Maintenance people open the equipment box of our rail cart several times a month, and this is the cover they take off. One person must manage it without tools, so 25 kg is the ceiling.

The box is 700 mm from front to back. Measured from the left seam, the right seam is at 1075 mm. Beyond each seam lies a fixed-size neighbouring cover, and the gap at a seam should be 4 mm. The cover rests all round on a foam strip, over an opening of 999 x 628 mm. Two locating ribs, under 1 kg together, are made separately and welded on below. It is lifted by a standard M10 eye bolt with a nut beneath.

Dust and splashes fall on it. 60 a year.

A flat plate is all this needs: the foam does the sealing, the ribs do the locating, and its own weight holds it down. So it is one laser-cut piece of S235, painted with the rest.

Half the gap at each seam leaves a width of 1071 mm. From front to back it is 703, standing 3 mm over the front of the box. The corners have a 3 mm radius.

Weight limits the thickness. At 3 mm it is 1071 x 703 x 3 mm of steel, 17.7 kg, or about 18 with the ribs. At 4 mm it would come to 24 kg, with hardly anything to spare.

The eye bolt has an 11 mm hole in the middle of the plate, so that it hangs level. The eye holds the plate only some 35 mm above its top: with the hole 112 mm to the left of the middle it would swing to about 70°, right edge down into the open box, and the 4 mm gap leaves no room for a second hand under that edge.

The model, in FreeCAD:

```python
"""Hatch.

x counts from the middle of the box, which is 325 mm to the right of the left seam, and y rearward from the front of the box. The plate's underside is at z = 0.
"""

import FreeCAD as App
import Part
from FreeCAD import Vector

WIDTH = 2300
HALF = WIDTH / 2
BOX_L = 700
LID_T, LID_GAP, LID_LIP, SEAMS = 3, 4, 3, (-325, 750)
LID_R = 3
LID_EDGES = [(-HALF, SEAMS[0] - LID_GAP / 2), (SEAMS[0] + LID_GAP / 2, SEAMS[1] - LID_GAP / 2), (SEAMS[1] + LID_GAP / 2, HALF)]
EYE = (212.5, 348.5)  # the plate's middle, so that it hangs level
CLEARANCE = {3: 3.4, 4: 4.5, 5: 5.5, 6: 6.6, 8: 9, 10: 11, 12: 13.5, 16: 17.5}


def pierce(plate, points, d):
    """Round holes through the plate."""
    holes = [Part.makeCylinder(d / 2, LID_T + 2, Vector(x, y, -1)) for x, y in points]
    return plate.cut(holes)


k = 1

left, right = LID_EDGES[k]
plate = Part.makeBox(right - left, BOX_L + LID_LIP, LID_T, Vector(left, -LID_LIP, 0))
corners = [e for e in plate.Edges if e.BoundBox.ZLength > LID_T / 2]
plate = plate.makeFillet(LID_R, corners)
if left < EYE[0] < right:
    plate = pierce(plate, [EYE], CLEARANCE[10])

result = plate
Part.show(result)
```
